Inside an ion source, gas arrives through a 2.5 mm hole on the axis and must reach the underside of the anode as an even ring, outside its 10.2 mm throat. The part that spreads it lies between two alumina washers, each 28 mm outside, 22 mm in bore and 1.5 mm thick, with facing sides 0.9 mm apart. A steel ring of 26.4 mm bore surrounds that space. The anode's face is 1.1 mm above the upper washer's underside, and a plate closes the space 1.5 mm below the lower washer's top. Keep at least 0.5 mm from anode, ring and plate when centred. The part floats electrically, reaches about 870 °C and must never crack the washers. Flow is up to 15 sccm in vacuum. It gets removed for cleaning, so refitting it either way up must be harmless. 200 are needed a year.

Growth decides the fit. At 870 °C a 304 stainless disc of 21.5 mm grows by about 0.35 mm, so the bosses that centre it in the 22 mm washers have 0.5 mm of play on diameter. The lip between the washers is 0.8 mm thick, with 0.1 mm of end play. At 24.8 mm across, it overlaps each washer by 1.4 mm and lies 0.8 mm off the steel ring when centred.

A boss of 0.35 mm on each side makes the disc the same both ways up. The upper one stays at least 0.75 mm below the anode.

Twelve 1.5 mm holes on an 18.4 mm circle lie well outside the throat, so the gas has to turn inward. Their 21 mm² is over four times the inlet's area, so they add less resistance than the inlet does. They leave 0.8 mm of wall to the boss's edge.

The disc is turned and parted from bar, drilled in a jig, and ground on the parted face.

CAD program (FreeCAD, mm):

```python
"""Gas distributor."""

import math

import FreeCAD as App
import Part
from FreeCAD import Vector

RING_BORE = 22
DISTRIBUTOR_D, DISTRIBUTOR_T, LIP_T = 24.8, 1.5, 0.8
BOSS_D, BOSS_H = RING_BORE - 0.5, (DISTRIBUTOR_T - LIP_T) / 2  # has room to grow when hot
JET_D, JET_R, JET_COUNT = 1.5, 9.2, 12

lip = Part.makeCylinder(DISTRIBUTOR_D / 2, LIP_T, Vector(0, 0, BOSS_H))

jets = []
for i in range(JET_COUNT):
    angle = 2 * math.pi * i / JET_COUNT
    position = Vector(JET_R * math.cos(angle), JET_R * math.sin(angle), 0)
    jets.append(Part.makeCylinder(JET_D / 2, DISTRIBUTOR_T, position))

distributor = Part.makeCylinder(BOSS_D / 2, DISTRIBUTOR_T).fuse(lip)
distributor = distributor.cut(jets).removeSplitter()

result = distributor
Part.show(result)
```
